The belt of a chip conveyor is tightened by shifting its whole drive frame with two M10 threaded rods, one on each side. This part anchors a rod to the frame.

It sits on the frame's outer side face, which is 3 mm steel sheet with an 8 mm plate welded behind it. The rod runs parallel to that face, 13.5 mm outside it, and a thin nut locks it against the part's rear. Room is limited to 37 mm outward from the face, and to 24 mm below and 44 mm above the rod's axis.

Normally clamp screws help to hold the frame. At worst they slip while one chain takes the belt's full pull, and one rod then pushes with 3450 N. Emulsion gets everywhere. Both sides should use the same piece. That makes 400 a year.

A solid block with one thread is all the rod needs. It is sawn from S235 bar, 28 × 25 × 25 mm, welded to the frame and painted. The M10 thread is cut after welding, so that heat can't distort it and it lines up with the rod.

The thread goes right through the 25 length, two and a half times the rod's diameter, and the rear face is square for the lock nut. It lies 13.5 from the welded face and at half height. Turned over, the same block therefore fits the other side.

The push acts 13.5 off the frame and tries to tip the block. At the welded face that gives 3450 × 13.5 / (25³ / 6) = 18 MPa, which is little for S235. The block stands out 28 of the 37 available, and stays 11 above the lower limit.

CAD program (build123d, mm):

```python
"""Rod block. x runs outward from the conveyor's middle, with the welded face at HOOD_X; y runs to the rear from the drive shaft, and z up from the rod's axis."""

import math
from build123d import *

SHEET = 3
HALF = 212  # half of the width outside
FLANGE_W = 50
FLANGE_X = HALF + FLANGE_W / 2
SLIDE_X = HALF + 0.5
SLIDE_T = 8
HOOD_X = SLIDE_X + SLIDE_T + SHEET
ROD_X = FLANGE_X
ROD_BLOCK_Y = (102, 127)
ROD_BLOCK_X, ROD_BLOCK_H = (HOOD_X, HOOD_X + 28), 25
CUT = Mode.SUBTRACT
X, Y, Z = Vector(1, 0, 0), Vector(0, 1, 0), Vector(0, 0, 1)


def outline(plane, points):
    """A closed sketch through (u, v) or (u, v, corner radius)."""
    corners = []
    for k, point in enumerate(points):
        before, at, after = (Vector(*points[i % len(points)][:2]) for i in (k - 1, k, k + 1))
        if len(point) == 2:
            corners.append([at])
            continue
        a, b = (before - at).normalized(), (after - at).normalized()
        half = math.acos(a.dot(b)) / 2
        reach, depth = point[2] / math.tan(half), point[2] / math.sin(half) - point[2]
        corners.append([at + a * reach, at + (a + b).normalized() * depth, at + b * reach])
    with BuildSketch(plane) as sketch:
        with BuildLine():
            for corner, following in zip(corners, corners[1:] + corners[:1]):
                if len(corner) == 3:
                    ThreePointArc(*corner)
                Line(corner[-1], following[0])
        make_face()
    return sketch.sketch


def across(axis, at):
    """The sketch plane square to an axis: (y, z) across X, (x, z) across Y, (x, y) across Z."""
    return Plane.YZ.offset(at) if axis == X else Plane.XZ.offset(-at) if axis == Y else Plane.XY.offset(at)


def prism(axis, start, end, points, mode=Mode.ADD):
    """Extrudes an outline along an axis."""
    extrude(outline(across(axis, start), points), end - start, dir=axis, mode=mode)


def rounds(axis, start, end, diameter, places=((0, 0),), mode=Mode.ADD):
    """Extrudes circles along an axis."""
    with BuildSketch(across(axis, start)) as sketch:
        with Locations(*places):
            Circle(diameter / 2)
    extrude(sketch.sketch, end - start, dir=axis, mode=mode)


def holes(axis, start, end, diameter, places=((0, 0),)):
    rounds(axis, start, end, diameter, places, CUT)


def rectangle(u, v, *radius):
    return [(u[0], v[0], *radius), (u[1], v[0], *radius), (u[1], v[1], *radius), (u[0], v[1], *radius)]


def block(x, y, z, mode=Mode.ADD):
    prism(Z, *z, rectangle(x, y), mode)


with BuildPart() as lug:
    block(ROD_BLOCK_X, ROD_BLOCK_Y, (-ROD_BLOCK_H / 2, ROD_BLOCK_H / 2))
    holes(Y, *ROD_BLOCK_Y, 10, [(ROD_X, 0)])  # M10

result = lug.part
```
